In a hand-operated switch, a spring presses a nylon slide toward a hardened steel cam. A roller in the slide's forked nose has to run on the cam's edge, so that friction does not eat the spring's force.

Measured from the roller's axis and mid-plane:

- The running surface lies 3 mm from the axis. The cam's edge is 4.4 mm thick and centred on the mid-plane.
- The fork's gap is 5.0 mm wide and ends 3.3 mm behind the axis.
- Each prong has a round-bottomed slot, 2.3 mm wide and open toward the cam, which runs out to 6.5 mm from the mid-plane. The roller goes in from that side.
- The slide runs 0.1 mm from the floor of its channel, which the roller must not touch.
- The load is 46 to 93 N, with a sudden release at every switching.
- Grease is applied once, at assembly.

Each switch has two, so 60,000 are needed a year.

Low drag under 93 N decides the shape. Roller and journals are one piece, cold headed in 16MnCr5, so there is no separate axle to fit. Case-hardening gives it a surface that can run on the hardened cam.

The body is 6 mm across and the journals 2.2 mm. Sliding happens mainly at the journals, so the drag felt at the cam is 2.2 / 6, or 37%, of what a fixed peg would give.

Thin journals must still carry the load. Half of 93 N acts about 1.6 mm from the root, and 46.5 × 1.6 / 1.05 mm³ gives 71 MPa, which is low for this steel. On the nylon, 93 / (2 × 3.0 × 2.2) is about 7 MPa.

The body is 4.4 mm wide, like the cam's edge, and has 0.3 mm of room on each side in the fork. At 11 mm overall, the journals end 1 mm inside the slide's faces and cannot rub on the floor. The body's edges have 0.3 mm chamfers.

The part in OpenSCAD (millimetres):

```openscad
// Roller.

$fn = 96;

ROLLER_D = 6;
ROLLER_W = 4.4;
JOURNAL_D = 2.2;
ROLLER_L = 11;

// Radius and place along the roller
function roller_profile() =
    let (
        r = ROLLER_D / 2,
        journal = JOURNAL_D / 2,
        side = ROLLER_W / 2,
        end = ROLLER_L / 2,
        half = [
            [r, side - 0.3],
            [r - 0.3, side],
            [journal + 0.2, side],
            [journal, side + 0.2],
            [journal, end],
            [0, end]
        ]
    )
    concat([for (i = [len(half) - 1 : -1 : 0]) [half[i][0], -half[i][1]]], half);

module roller() {
    rotate_extrude()
        polygon(roller_profile());
}

roller();
```
